Design the contact that grips the plug's tip in a quarter-inch jack and makes it click home. Distances run from the face where the plug's shoulder seats.

The contact's front face lies at 9.2 mm, clamped between insulators. A nylon ring 8.8 mm across keys it, with six ribs 1.2 mm in diameter centred on that circle from 0 degrees and 0.3 mm root blends. The insulators behind are 17.2 mm across and open at 0 and 180 degrees, 6.4 mm wide from 6.8 mm radius. Other contacts occupy 45, 90, 225, 270 and 315 degrees.

The plug's tip is 6 mm across. Its groove is 4.8 mm across, at 24.5 mm, and can sit 0.16 mm off centre. Pull-out should take 8 N, over 10,000 cycles in damp hands. Provide a solder point at 135 degrees, ending at 20.7 mm, for 1.5 mm wire. An 11 mm riveting punch must reach the stack from the rear with your part in place. Yearly need: 100,000.

Two opposed arms grip the groove without pushing the plug aside. The plate is 0.5 mm phosphor bronze, nickel plated, from a progressive die. It leaves the press with its arms upright for the punch, and they are bowed inward afterwards.

Each arm is 6 mm wide and ends in a V ridge with a coined scallop. The scallops stand 3.4 mm apart at 24.6 mm. The tip spreads each arm by 1.3 mm, and a centred groove leaves at least 0.7 mm of preload. The scallop's 3.3 mm radius exceeds the tip's 3 mm, so no edge scrapes the plug.

An arm pushes with about 5.6 N. At the root that gives 5.6 × 15.15/0.25 = 340 MPa, before friction. Tight bends have a 1 mm inside radius, twice the thickness.

The lug is 4.75 mm wide with a 2 mm hole. Two weak spots remain: an oiled plug may pull out at 6 to 8 N, and stress gathers in the corner between lug and arm.

CAD program (FreeCAD, mm):

```python
"""Tip plate, with its arms bowed. z = 0 is its front face, 9.2 mm from the brief's datum, and z runs to the rear."""

import math
import FreeCAD as App
import Part
from FreeCAD import Vector

BARREL = 7.8
FLANGE_T = 0.9
WAFER_T, TIP_T = 0.5, 0.5
Z_TIP = BARREL + FLANGE_T + WAFER_T
DISC_D = 12.7
CENTRING_D = 8.8
RIBS, RIB_D, RIB_ROOT_R = 6, 1.2, 0.3  # on the nylon centring ring; they key this plate
HOLE_PLAY = 0.1
CORNER_R = 0.25
TIP_W = 6.0
LUG_W = 4.75
LUG_AT, BEND_R = 8.6, 1.0
CRADLE_R = 3.3
# each leg of a strip: flat length, bend angle, bend radius
TIP_BOW = [(7.0, 90, BEND_R), (1.0, 45, 12), (1.7, -39, BEND_R)]
RIDGE = [(0.5, 42, BEND_R), (1.0, -100, BEND_R)]
TIP_ARMS = [(heading, TIP_W, TIP_BOW + RIDGE) for heading in (0, 180)]
FLARE_L, FLARE_R = 2.3, 1.8
SCALLOP_GAP, SCALLOP_AT, SCALLOP_CROWN = 3.4, 24.6, 4.5
TIP_LUG = (135, LUG_W, [(LUG_AT, 90, BEND_R)])
LUG_TOP, LUG_HOLE_AT, LUG_HOLE, LUG_CORNER = 20.7, 17.0, 2.0, (1.3, 0.9)

ORIGIN, Z_AXIS = Vector(0, 0, 0), Vector(0, 0, 1)


def frames(legs):
    """The strip's middle plane at the start, middle and end of each bend; x runs along the strip."""
    here, found = App.Placement(Vector(0, 0, TIP_T / 2), App.Rotation()), []
    for flat, angle, radius in legs:
        centre = (radius + TIP_T / 2) * (1 if angle > 0 else -1)
        for turn in (0, angle / 2, angle):
            bend = App.Rotation(Vector(0, 1, 0), -turn)
            found.append(here * App.Placement(Vector(flat, 0, 0), bend, Vector(0, 0, centre)))
        here = found[-1]
    return found


def strip_line(planes, height=0):
    """The arcs and straights through a strip's frames, at a height above its middle plane."""
    points = [plane.multVec(Vector(0, 0, height)) for plane in planes]
    edges = []
    for k in range(0, len(points), 3):
        if k:
            edges.append(Part.LineSegment(points[k - 1], points[k]).toShape())
        edges.append(Part.Arc(points[k], points[k + 1], points[k + 2]).toShape())
    return edges


def side_prism(edges, width):
    """An outline in the xz plane, its edges in order, extruded half the width to each side."""
    face = Part.Face(Part.Wire(edges))
    face.translate(Vector(0, -width / 2, 0))
    return face.extrude(Vector(0, width, 0))


def upright_edges(shape, wanted):
    """The edges along z whose midpoint is wanted."""
    return [
        e for e in shape.Edges
        if abs(e.tangentAt(e.FirstParameter).z) > 0.999 and wanted(e.CenterOfMass)
    ]


def bent_strip(legs, width, leaf):
    """A strip that follows its bends, and the flat leaf that ends it."""
    planes = frames(legs)
    below, above = Vector(0, 0, -TIP_T / 2), Vector(0, 0, TIP_T / 2)
    first, last = [
        Part.LineSegment(plane.multVec(below), plane.multVec(above)).toShape()
        for plane in (planes[0], planes[-1])
    ]
    lower, upper = strip_line(planes, -TIP_T / 2), strip_line(planes, TIP_T / 2)
    outline = lower + [last] + upper[::-1] + [first]
    end = leaf.copy()
    end.Placement = planes[-1]
    return side_prism(outline, width).fuse(end).removeSplitter()


def ribbed(play=0):
    """The centring ring's outline, or with play the hole that goes over it."""
    radius = (CENTRING_D + play) / 2
    rib = Part.makeCylinder((RIB_D + play) / 2, TIP_T, Vector(-CENTRING_D / 2, 0, 0))
    ribs = [rib.rotated(ORIGIN, Z_AXIS, k * 360 / RIBS) for k in range(RIBS)]
    ring = Part.makeCylinder(radius, TIP_T).multiFuse(ribs).removeSplitter()
    roots = upright_edges(ring, lambda c: abs(math.hypot(c.x, c.y) - radius) < 0.01)
    return ring.makeFillet(RIB_ROOT_R - play / 2, roots)


def disc(strips, hole):
    """A contact plate's flat middle: the disc and the roots of its strips."""
    roots = []
    for heading, width, legs in strips:
        root = Part.makeBox(legs[0][0], width, TIP_T, Vector(0, -width / 2, 0))
        roots.append(root.rotated(ORIGIN, Z_AXIS, heading))
    plate = Part.makeCylinder(DISC_D / 2, TIP_T).multiFuse(roots).removeSplitter()
    # the inside corners lie nearer the middle than any corner of a strip's end
    reach = min(math.hypot(legs[0][0], width / 2) for _, width, legs in strips)
    corners = upright_edges(plate, lambda c: math.hypot(c.x, c.y) < reach - 0.01)
    return plate.makeFillet(CORNER_R, corners).cut(hole)


def pad(length, radius, width):
    """A leaf with round corners."""
    leaf = Part.makeBox(length, width, TIP_T, Vector(0, -width / 2, -TIP_T / 2))
    return leaf.makeFillet(radius, upright_edges(leaf, lambda c: c.x > length - 0.01))


def lug(legs, level):
    """A solder lug with cut corners; level is the plate's distance from the brief's datum."""
    foot = level + frames(legs)[-1].Base.z
    top, (long, wide) = LUG_TOP - foot, LUG_CORNER
    side = [(0, LUG_W / 2), (top - long, LUG_W / 2), (top, LUG_W / 2 - wide)]
    outline = [(x, -y) for x, y in side] + side[::-1]
    points = [Vector(x, y, -TIP_T / 2) for x, y in outline + outline[:1]]
    leaf = Part.Face(Part.makePolygon(points)).extrude(Vector(0, 0, TIP_T))
    leaf = leaf.makeFillet(CORNER_R, upright_edges(leaf, lambda c: c.x > 0.01))
    hole = Part.makeCylinder(LUG_HOLE / 2, 2 * TIP_T, Vector(LUG_HOLE_AT - foot, 0, -TIP_T))
    return leaf.cut(hole)


def tip_arm(legs, width, leaf):
    """The arm along x, with the scallop in its ridge."""
    ridge = frames(legs)[3 * len(TIP_BOW):]
    saddle = Vector(SCALLOP_GAP / 2 - CRADLE_R, 0, SCALLOP_AT - Z_TIP)
    around = CRADLE_R + SCALLOP_CROWN

    def ring(crown):
        # the seam is turned away from the arm
        torus = Part.makeTorus(around, crown)
        torus.Placement = App.Placement(saddle, App.Rotation(Z_AXIS, 180))
        return torus

    flare = ridge[-1].multVec(Vector(FLARE_L / 2, 0, 0))
    across = [
        Part.LineSegment(ridge[-1].Base, flare).toShape(),
        Part.LineSegment(flare, ridge[0].Base).toShape(),
    ]
    back = side_prism(strip_line(ridge) + across, width - 2 * TIP_T)
    back = back.cut(ring(SCALLOP_CROWN - TIP_T))
    hollow = Part.makeCylinder(around, SCALLOP_CROWN, saddle - Vector(0, 0, SCALLOP_CROWN / 2))
    hollow = hollow.cut(ring(SCALLOP_CROWN))
    body = bent_strip(legs, width, leaf).fuse(back).removeSplitter()
    body = body.cut(hollow).removeSplitter()
    scallops = sorted(
        (f for f in body.Faces if isinstance(f.Surface, Part.Toroid)), key=lambda f: f.Area
    )
    for face, radius in zip(scallops, (BEND_R - TIP_T, BEND_R)):
        body = body.makeFillet(radius, face.Edges)
    return body


PLATE_HOLE = ribbed(HOLE_PLAY)

arm = tip_arm(TIP_BOW + RIDGE, TIP_W, pad(FLARE_L, FLARE_R, TIP_W))
part = disc([*TIP_ARMS, TIP_LUG], PLATE_HOLE)
for heading, _, _ in TIP_ARMS:
    part = part.fuse(arm.rotated(ORIGIN, Z_AXIS, heading))

heading, width, legs = TIP_LUG
solder_lug = bent_strip(legs, width, lug(legs, Z_TIP))
part = part.fuse(solder_lug.rotated(ORIGIN, Z_AXIS, heading))

result = part.removeSplitter()
Part.show(result)
```
